- Two per machine, 600 a year: the sliding face between a press brake's ram and the front of its guide rail, one at each end.
- Datum: middle of its place on the ram.
- Behind it is the rail, hardened and ground, 85 mm wide. Ahead of it is a flat steel pad on the ram. The two faces are 5.0 mm apart, and 0.05 of play should remain.
- Motion: 120 mm up and down, at up to 70 mm/s, eight strokes a minute, two shifts. The cylinders carry the pressing force; the guide only steadies the ram front to back.
- Grease comes out of a 5 mm hole in the rail, 26 mm from the middle toward the machine's centre. Over the stroke it passes from 42 above the datum to 78 below.
- The other end of the machine is a mirror image, left to right.
- Scale and grinding dust are in the air.

The ram starts, creeps and stops on this face thousands of times a day. PTFE liner slides without sticking and spares the ground rail; it is the part meant to wear.

It is 84 mm wide, half a millimetre inside the rail's edge on each side, and 180 long. Its face must stand 4.95 off the pad, glue included, to leave 0.05 of play in the 5.0 gap. The liner alone is 4.95 thick, and a glue film of about 0.1 brings it to 5.05, which would bind by 0.05. So once glued it is scraped down by about 0.1, until the play is 0.05; the grooves lose as much depth.

Grease has to arrive wherever the ram stands. A groove 164 mm long lies in line with the rail's hole. It reaches 82 each way from the middle, so the hole, which wanders as far as 78, never leaves it. Three cross grooves, 56 long, carry the grease sideways. They are cut 1.45 deep, of which scraping leaves 1.35, and there is 3.5 of liner under them.

The pattern is the same above and below the middle, so one liner fits both ends of the machine when turned upside down.

It is cut from sheet taped down on its bonding side, which keeps the cutter off that side. The tape leaves adhesive there, which must be wiped off with acetone before the liner is glued.

The model, in build123d:

```python
"""Face liner."""

from build123d import *

INNER_X, SIDE_T = 1050, 45
OUTER_X, SIDE_X = INNER_X + SIDE_T, INNER_X + SIDE_T / 2
RAIL_X = 1010
LINER_T = 5
HOOK_ZS = (-72, 0, 72)
RAIL_GREASE_X, GREASE_GROOVE_L = -46, 164
CUT = Mode.SUBTRACT
WAY = {"x": (1, 0, 0), "y": (0, 1, 0), "z": (0, 0, 1), "-x": (-1, 0, 0), "-y": (0, -1, 0), "-z": (0, 0, -1)}
CENTRE = [(0, 0)]


def across(axis, where):
    return {"x": Plane.YZ.offset(where), "y": Plane.XZ.offset(-where), "z": Plane.XY.offset(where)}[axis]


def outline(corners):
    """A sketch through corners (u, v) or (u, v, radius)."""
    if sum(a[0] * b[1] - b[0] * a[1] for a, b in zip(corners, [*corners[1:], corners[0]])) < 0:
        corners = corners[::-1]
    with BuildSketch() as sketch:
        Polygon(*[c[:2] for c in corners], align=None)
        for u, v, radius in (c for c in corners if len(c) == 3 and c[2]):
            fillet(sketch.vertices().sort_by_distance((u, v, 0))[0], radius)
    return sketch.sketch


def prism(axis, section, start, end, mode=Mode.ADD):
    section = outline(section) if isinstance(section, list) else section
    extrude(across(axis, min(start, end)) * section, abs(end - start), dir=WAY[axis], mode=mode)


def block(x0, x1, y0, y1, z0, z1, mode=Mode.ADD):
    with Locations(((x0 + x1) / 2, (y0 + y1) / 2, (z0 + z1) / 2)):
        Box(abs(x1 - x0), abs(y1 - y0), abs(z1 - z0), mode=mode)


def slots(axis, length, width, angle, start, end, places=CENTRE, mode=CUT):
    with BuildSketch() as ovals:
        with Locations(*places):
            SlotOverall(length, width, rotation=angle)
    prism(axis, ovals.sketch, start, end, mode)


with BuildPart() as liner:
    block(-42, 42, 0.05 - LINER_T, 0, -90, 90)  # as cut; once glued it is scraped to 0.05 of play
    feed = SIDE_X + RAIL_GREASE_X - (RAIL_X + OUTER_X) / 2
    slots("y", GREASE_GROOVE_L, 4, 90, -LINER_T, 1.5 - LINER_T, [(feed, 0)])
    slots("y", 4 - 2 * feed, 4, 0, -LINER_T, 1.5 - LINER_T, [(0, z) for z in HOOK_ZS])

result = liner.part
```
